- Carries a robot's 10 kg battery pack under a steel plate. The pack slides in from the left (+y) and is changed with the robot on the floor.
- Datum: middle of the pack's underside, z up.
- Pack: 170 (x) x 280 (y) x 112 mm, long edges and far end rounded by 6 mm. On its left end are two ears, 2 mm thick, whose back faces lie at y = 138. They reach x = ±109 and z = 54 to 94, with holes for M4 at x = ±101, z = 74.
- Plate above: underside at z = 115.6, with M4 threads at x = ±100, y = -100, 0 and 100.
- Leads cross below, from z = -14 down.
- Loads: the pack's weight, and stops at 1.7 m/s².
- The pack warms in use and needs air at its sides.
- One per robot, 200 robots a year.

A hat section hangs the pack from the six threads above and gives it a floor to slide on. It is laser-cut from 2.28 mm DC01 and bent. Between the walls it is 172 mm wide, 1 mm of play on each side of the pack. The floor is 260 mm long and carries 98 N over that width: 98 x 172 / 8 = 2,100 N mm, or about 9 MPa.

At the left end each wall runs on into an ear bent outward, with its face at y = 138 against the pack's own ear. The ears' round bends also lead the pack in. Sheet this thin holds few turns of an M4 thread, so each ear has a 5.4 mm hole for a self-clinching nut. Both side walls have a 190 x 60 mm window for air. The floor's underside is at z = -2.3, well above the leads.

The part in CadQuery (millimetres):

```python
"""Battery cradle. The battery slides in from the left; the bends of the two ears lead it in, and its own ears are screwed to them. Built on the battery's underside."""

import cadquery as cq

BRACKET_T = 2.28
SHELF_T = 6.35
CLEAR = {3: 3.4, 4: 4.5, 5: 5.5, 6: 6.6, 8: 9}  # clearance holes for metric screws
CLINCH_HOLE = {3: 4.2, 4: 5.4}
SHELF_Z = 218
BAY_TOP = SHELF_Z - SHELF_T
BATTERY_Z = 96
BATTERY_SIZE = (170, 280, 112)
BATTERY_PLAY = 1
BATTERY_EAR_Z, BATTERY_EAR_H, BATTERY_EAR_T, BATTERY_EAR_SPAN, BATTERY_SCREWS = 170, 40, 2, 218, 202
CRADLE_L, CRADLE_FLANGE, CRADLE_SCREWS, CRADLE_WINDOW = 260, 23, (200, 200), (190, 60)
BATTERY_END = BATTERY_SIZE[1] / 2


def folded(t, *line):
    """The section of a bent sheet that lies to the left of the line, with an inside radius of one thickness."""
    points = [cq.Vector(*p) for p in line]
    ways = [(b - a).normalized() for a, b in zip(points, points[1:])]
    lefts = [cq.Vector(-w.y, w.x) for w in ways]
    others = [p + (a + b) * (t / (1 + a.dot(b))) for p, a, b in zip(points, lefts[:1] + lefts, lefts + lefts[-1:])]
    outline = points + others[::-1] + points[:1]
    section = cq.Sketch().polygon([(p.x, p.y) for p in outline])
    for point, other, a, b in zip(points[1:], others[1:], ways, ways[1:]):
        inside, outside = (other, point) if a.cross(b).z > 0 else (point, other)
        section.reset().vertices(cq.selectors.NearestToPointSelector(inside.toTuple())).fillet(t)
        section.reset().vertices(cq.selectors.NearestToPointSelector(outside.toTuple())).fillet(2 * t)
    return section.reset()


half, high, mouth = BATTERY_SIZE[0] / 2 + BATTERY_PLAY, BAY_TOP - BATTERY_Z, BATTERY_END - BATTERY_EAR_T
ear_z = BATTERY_EAR_Z - BATTERY_Z

channel = (
    cq.Workplane("XZ")
    .placeSketch(folded(BRACKET_T, (half + CRADLE_FLANGE, high), (half, high), (half, 0), (-half, 0), (-half, high), (-half - CRADLE_FLANGE, high)))
    .extrude(CRADLE_L / 2, both=True)
    .edges("|Z and (<X or >X)")
    .fillet(3)
)

ear = (
    cq.Workplane("XY", origin=(0, 0, ear_z))
    .placeSketch(folded(BRACKET_T, (BATTERY_EAR_SPAN / 2, mouth), (half, mouth), (half, CRADLE_L / 2)))
    .extrude(BATTERY_EAR_H / 2, both=True)
    .edges("|Y and >X")
    .fillet(3)
)

# air windows
windows = cq.Workplane("XY").box(4 * half, *CRADLE_WINDOW).edges("|X").fillet(12).translate((0, 0, high / 2))

cradle = channel.union(ear).union(ear.mirror("YZ")).cut(windows)
cradle = (
    cradle.copyWorkplane(cq.Workplane("XY", origin=(0, 0, high)))
    .rarray(CRADLE_SCREWS[0], CRADLE_SCREWS[1] / 2, 2, 3)
    .hole(CLEAR[4], 2 * BRACKET_T)
)
cradle = (
    cradle.copyWorkplane(cq.Workplane("XZ", origin=(0, mouth, ear_z)))
    .rarray(BATTERY_SCREWS, 1, 2, 1)
    .circle(CLINCH_HOLE[4] / 2)
    .cutBlind(2 * BRACKET_T)
)

result = cradle
```
